- Spreads the light of an LED tape along the front of a robot's door. One lens lies on each side of a central badge.
- Datum: the door's front surface on its centre line, at the middle of the light's height.
- Channel in the door: 22 high, 5 deep at its upper edge and 5.5 at its lower, following the surface. The surface falls back by 0.3 mm at 45 from the centre, 1.4 at 100, 4.9 at 140 and 11.4 at 158, where the door ends.
- Badge: its tip ends 45 mm from the centre.
- Tape on the channel's floor: 10 wide, 2 thick, 108 long, 0.5 W.
- Single LEDs should not show as bright dots.
- Hands, luggage and wet cloths touch it.
- 4,000 a year, left and right together.

Opal polycarbonate scatters the light and survives knocks. The lens is moulded, because its curve tightens toward the door's edge and a cut strip would not follow it.

Its section is a channel that straddles the tape. The front wall is 2.6 mm thick and stands 0.6 mm proud of the door at its upper edge, but only about 0.1 mm at its lower, where the door leans out. Its inner face clears the tape by only 1 mm, so whether single LEDs still show is to be tested. The two legs reach the channel's floor, where they are glued beside the tape. At the front the lens is about 21.6 mm high, which leaves 0.2 mm above and below. Its groove narrows by 0.6 degree a side so that it leaves the mould.

The lens runs from 45.3 to 158 mm off centre. It is the same above and below its middle, so turned upside down it fits the other side, and one mould makes both.

A wall closes the groove at each end, 1.6 mm thick at the door's edge and 1.7 mm at the badge. It reaches the channel's floor and is glued there like the legs. Through open ends, water from a wet cloth could run in to the tape at the door's edge and behind the badge, and with the door open the bare LEDs would show at its edge. About 111 mm of the floor lies between the walls, so the tape of 108 mm fits.

CAD program (build123d, mm):

```python
"""Door lens, the left one. The origin is on the floor under the robot's centre, with z up, the front at -x and the left at -y; the brief's datum lies at (-185, 0, 631)."""

import math
from functools import cache
from build123d import *

DRAFT_ANGLE = 0.6
DRAFT = math.tan(math.radians(DRAFT_ANGLE))
FAR = 300  # past the outside of every shell
SIDES = (-1, 1)
UP, DOWN, FRONT, REAR, LEFT, RIGHT = (Vector(v) for v in ((0, 0, 1), (0, 0, -1), (-1, 0, 0), (1, 0, 0), (0, -1, 0), (0, 1, 0)))
WAIST_Z, LIGHT_H = 631, 22
LOWER_ROWS = [
    (320, 244, 236, 238, 1.85, 1.92, 0),
    (350, 228, 231, 230, 2.1, 2.05, 0),
    (385, 213, 226, 222, 2.5, 2.22, 1),
    (425, 202, 219, 213, 3.2, 2.5, 2),
    (470, 196, 211, 204, 4, 2.9, 3),
    (520, 192, 203, 195, 5.2, 3.5, 4),
    (575, 188, 193, 186, 7, 4.5, 4),
    (610, 186, 187, 181, 8.2, 5.4, 4),
    (WAIST_Z, 185, 184, 178, 9, 6, 4),
]
WAIST_ROW = LOWER_ROWS[-1]
QUARTER = (0, 8, 16, 23, 30, 36, 41, 45, 49, 54, 60, 67, 74, 82)  # bearings of an outline's points
LIGHT_Z0, LIGHT_Z1 = WAIST_Z - LIGHT_H / 2, WAIST_Z + LIGHT_H / 2
CHANNEL_DEPTH = 5
LENS_T = 2
END_WALL = 1.5  # closes each end of the groove; the draft thickens it toward the front
DOOR_HALF = 158
BADGE_EDGE = [(10, -24), (45, -13), (45, 13), (10, 24)]
BADGE_HALF = BADGE_EDGE[1][0]


def slab(x0=-FAR, x1=FAR, y0=-FAR, y1=FAR, z0=0, z1=1000):
    return Solid.make_box(x1 - x0, y1 - y0, z1 - z0, Plane((x0, y0, z0)))


def plan_point(row, bearing):
    z, front, rear, half, n_front, n_rear, crown = row
    c, s = math.cos(math.radians(bearing)), math.sin(math.radians(bearing))
    n = n_rear if c > 0 else n_front
    r = (abs(c) ** n + abs(s) ** n) ** (-1 / n)
    return Vector(r * c * (rear if c > 0 else front - crown * (r * s) ** 2), r * s * half, z)


def outline(point, inset, z):
    """The closed curve through point(bearing), set in by inset, at height z."""
    bearings = [quadrant + b for quadrant in (0, 90, 180, 270) for b in QUARTER]
    points = [point(b) + Vector(0, 0, 1).cross(point(b + 0.01) - point(b - 0.01)).normalized() * inset for b in bearings]
    return Wire([Edge.make_spline([Vector(p.X, p.Y, z) for p in points], periodic=True, parameters=[*bearings, 360])])


def row_outline(row, inset, z=None):
    return outline(lambda bearing: plan_point(row, bearing), inset, row[0] if z is None else z)


@cache
def waist(inset, z0, z1):
    return Solid.make_loft([row_outline(WAIST_ROW, inset, z) for z in (z0, z1)], ruled=True)


def door_zone(short=0):
    return slab(x1=0, y0=short - DOOR_HALF, y1=-BADGE_HALF - 0.3 - short)


zone = door_zone()
room = door_zone(END_WALL).bounding_box()  # between the end walls
parting = Plane(FRONT * 160, LEFT, FRONT)

edge = [(inset, LIGHT_H / 2 - 0.2 + DRAFT * inset) for inset in (CHANNEL_DEPTH + 1, -0.6)]
groove = Solid.extrude_taper(Pos(0, room.center().Y, WAIST_Z) * (parting * Face.make_rect(room.size.Y, LIGHT_H - 5)), parting.z_dir * 40, DRAFT_ANGLE)
with BuildPart() as lens:
    add(Solid.make_loft([row_outline(WAIST_ROW, inset, WAIST_Z + side * half) for side in SIDES for inset, half in edge[::-side]], ruled=True))
    add(zone, mode=Mode.INTERSECT)
    add(waist(CHANNEL_DEPTH, LIGHT_Z0 - 1, LIGHT_Z1 + 1), mode=Mode.SUBTRACT)
    add(waist(LENS_T, LIGHT_Z0, LIGHT_Z1) & groove, mode=Mode.SUBTRACT)

result = lens.part
```
